Each of a reducer's three cranks gets one of these gears; design one that fits all three. Heights are from its underside.

The central pinion has 15 teeth, module 1.25, 20°, shifted by 0.3, and its axis is 36 mm away. The reduction is 2.8. The gear runs in a 57 mm round pocket, which is open for 23 mm upwards. Its shaft has a 10-tooth involute spline, module 1.25, 20°, shift 0.8, 14.9 mm over the tips, with one tooth in line with the crank's throw. One gap, 18° clockwise of that tooth, is opened to a 2.2 mm round at radius 6.8, so that a gear fits one way only. DIN 471 15 × 1 circlips hold the hub at 0 and 4 mm; they are 21.5 mm across the lugs.

It sees 400 N at the teeth in an emergency stop and 600 r/min for years in grease. Yearly quantity is 12,000.

Fifteen pinion teeth times 2.8 gives 42 teeth, 55 mm over the tips, which leaves 1 mm in the pocket. With 57 teeth in the pair, a number that divides by three, three identical gears mesh with their cranks in step.

The blank is turned from 16MnCr5 bar, the spline is broached, and the teeth are hobbed in time with it. Carburising makes the flanks last. The teeth are thinned by 0.06 mm for running play.

The teeth are 7 mm wide, and the peak load bends them with only about 110 MPa. The hub must be 4 mm thick to sit between its circlips, so a recess 27.5 mm across and 3 mm deep takes the upper one, with 3 mm round its lugs.

In the bore, a 2.1 mm round key fills one gap of the shaft's spline. The 12.5 mm bore cuts it off 0.55 mm short of the gap's root. It has 0.05 mm of clearance at its sides, so it sets the position and leaves the torque to the spline teeth.

The part in CadQuery (millimetres):

```python
"""Spur gear. Its underside is at z = 61, its height in the reducer."""

from math import acos, cos, degrees, pi, radians, sin, tan
import cadquery as cq

edge = 0.5  # broken edges and lead-ins
spline_module, spline_teeth, spline_shift = 1.25, 10, 0.8  # involute, with stub teeth
spline_major_d, spline_minor_d = 15.3, 12.5  # in the gear
spline_play, spline_edge = 0.02, 0.3
master_d, master_r, master_play = 2.2, 6.8, 0.1
gear_module, gear_teeth = 1.25, 42
gear_backlash = 0.06
pressure_angle = 20
gear_top, gear_w = 68, 7
recess_d, recess_depth, recess_root_r = 27.5, 3, 0.8
gear_tip_d = gear_module * (gear_teeth + 2)
recess_z = gear_top - recess_depth
gear_z = gear_top - gear_w


def polar(r, angle):
    return r * cos(radians(angle)), r * sin(radians(angle))


master_spot = polar(master_r, -180 / spline_teeth)


def tooth_half_angle(r, module, teeth, shift, thinner):
    """Half the angle that an involute tooth takes up at radius r."""
    alpha, pitch_r = radians(pressure_angle), module * teeth / 2
    roll = acos(min(1, pitch_r * cos(alpha) / r))
    thickness = module * (pi / 2 + 2 * shift * tan(alpha)) - thinner
    return degrees(thickness / (2 * pitch_r) + tan(alpha) - alpha - tan(roll) + roll)


def toothed_outline(module, teeth, root_d, tip_d, shift=0, thinner=0):
    """Involute teeth, the first one on +X."""
    steps = 6
    radii = [(root_d + (tip_d - root_d) * k / steps) / 2 for k in range(steps + 1)]
    flank = [(r, tooth_half_angle(r, module, teeth, shift, thinner)) for r in radii]
    outline = cq.Workplane("XY", origin=(0, 0, gear_z)).moveTo(*polar(root_d / 2, -flank[0][1]))
    for k in range(teeth):
        middle = k * 360 / teeth
        rising = [polar(r, middle - half) for r, half in flank]
        falling = [polar(r, middle + half) for r, half in reversed(flank)]
        outline = (
            outline.spline(rising[1:], includeCurrent=True)
            .threePointArc(polar(tip_d / 2, middle), falling[0])
            .spline(falling[1:], includeCurrent=True)
            .threePointArc(
                polar(root_d / 2, middle + 180 / teeth),
                polar(root_d / 2, middle + 360 / teeth - flank[0][1]),
            )
        )
    return outline.close()


blank = (
    cq.Workplane("XZ")
    .moveTo(spline_minor_d / 2 + spline_edge, gear_z)
    .lineTo(gear_tip_d / 2, gear_z)
    .lineTo(gear_tip_d / 2, gear_top)
    .lineTo(recess_d / 2 + edge, gear_top)
    .lineTo(recess_d / 2, gear_top - edge)
    .lineTo(recess_d / 2, recess_z + recess_root_r)
    .tangentArcPoint((-recess_root_r, -recess_root_r))
    .lineTo(spline_minor_d / 2, recess_z)
    .lineTo(spline_minor_d / 2, gear_z + spline_edge)
    .close()
    .revolve(360, (0, 0, 0), (0, 1, 0))
)

teeth = toothed_outline(
    gear_module, gear_teeth, gear_tip_d - 4.5 * gear_module, gear_tip_d + 0.2, thinner=gear_backlash
).extrude(gear_w)

master = (
    cq.Workplane("XY", origin=(0, 0, gear_z))
    .center(*master_spot)
    .circle((master_d - master_play) / 2)
    .extrude(recess_z - gear_z)
)

# splined bore
bore = (
    toothed_outline(
        spline_module, spline_teeth, spline_minor_d - 0.2, spline_major_d, spline_shift, -spline_play
    )
    .extrude(recess_z - gear_z)
    .cut(master)
)

result = blank.intersect(teeth).cut(bore)
```
